This bar is the sliding upper half of a brace behind a studio easel. It lets the easel lean back and holds it at any angle within its range.

Measured down from the bar's top end face:
- The hinge leaf, 30 × 16 mm, covers the end face. Its two 3 × 25 mm screws are 16 mm apart, centred on the thickness.
- An M6 clamp bolt passes through from front to back. Its axis is at 499.2 mm when the easel is upright and 414.2 mm at full lean. The bar itself must stop the easel at upright.
- At full lean the bar's lower end lands on a fixed block 604 mm down.
- The clamp presses with 1,250 N through a 22 mm washer.
- Thrust is up to 190 N, and the bar next to it is 30 mm wide.

Make 6,000 a year.

A slot for the clamp bolt gives any angle, where a row of holes would give steps. I rout it 7 mm wide through a beech bar 30 × 16 × 604 mm, so that 11.5 mm of wood stays on each side and the 22 mm washer bears on both.

The slot's lower end lies 502.2 mm down. There it meets the underside of the 6 mm bolt exactly when the easel is upright. Below it 102 mm of solid wood remains, so the end can't shear out. The slot is 307 mm long overall, more than the 85 mm of travel uses; the block ends the movement.

The hinge screws go into end grain, which holds poorly, so their pilots run 24 mm deep for the 25 mm screws. The thrust itself presses the leaf onto the end face and doesn't pull on them. The stop at upright does. The hinge pin lies 9 mm in front of the screws and the leaf's rear edge 7 mm behind them, so a pull as great as the thrust would load them with 190 × 16 / 7 = 434 N, or 217 N each. A 3 mm screw this deep in beech end grain holds about 1,000 N. Planed stock with 2 mm rounded edges slides without catching.

The part in CadQuery (millimetres):

```python
"""Upper brace. z runs up from the lower end face; the top end face, from which the brief measures down, is at z = 604."""

from math import sqrt
import cadquery as cq

BOARD = 16
EASE = 2
BOLT = 6
SLOT_W = 7
SMALL_PILOT = 2.1
LONG_PILOT = 24
FOOT_H = 44
CASTER_H = 58
RAIL_W = 60
BASE_RAILS = [(56, FOOT_H - BOARD / 2), (442, BOARD / 2)]  # y, and height over the foot's underside
UPRIGHT_W = 60
UPRIGHT_Y = 132
BACK_RAIL_Y = UPRIGHT_Y + (UPRIGHT_W - BOARD) / 2
UPPER_RAIL_Z = 736
BRACE_W = 30
UPPER_BRACE_L = 604
BRACE_SLOT = 300
BRACE_BOLT = 258
KNUCKLE = 2.5
BUTT_HOLES = [(-8, 9), (8, 9)]
HINGE_OUT = 1  # a hinge's pin lies so far from the board's edge
STRAP_PIN = (BASE_RAILS[1][0] + RAIL_W / 2 - HINGE_OUT, CASTER_H + BOARD + KNUCKLE)
BUTT_PIN = (BACK_RAIL_Y + BOARD / 2 + HINGE_OUT, UPPER_RAIL_Z + RAIL_W / 2 + KNUCKLE)
BRACE_RUN, BRACE_RISE, BRACE_STEP = STRAP_PIN[0] - BUTT_PIN[0], BUTT_PIN[1] - STRAP_PIN[1], KNUCKLE + BOARD - HINGE_OUT
BRACE_SPAN = sqrt(BRACE_RUN**2 + BRACE_RISE**2 - BRACE_STEP**2)
BRACE_SLOT_Z = BRACE_BOLT - (BRACE_SPAN - UPPER_BRACE_L) + BRACE_SLOT / 2 + (SLOT_W - BOLT) / 2


def brace_bar(length):
    return (
        cq.Workplane("XY")
        .box(BRACE_W, BOARD, length, centered=(True, True, False))
        .edges("|Z")
        .fillet(EASE)
    )


slot = (
    cq.Workplane("XZ")
    .center(0, BRACE_SLOT_Z)
    .slot2D(BRACE_SLOT + SLOT_W, SLOT_W, 90)
    .extrude(BOARD, both=True)
)

brace = (
    brace_bar(UPPER_BRACE_L)
    .cut(slot)
    .faces(">Z")
    .workplane(origin=(0, 0, UPPER_BRACE_L))
    .pushPoints([(x, y - BOARD / 2 - HINGE_OUT) for x, y in BUTT_HOLES])
    .hole(SMALL_PILOT, LONG_PILOT)
)

result = brace
```
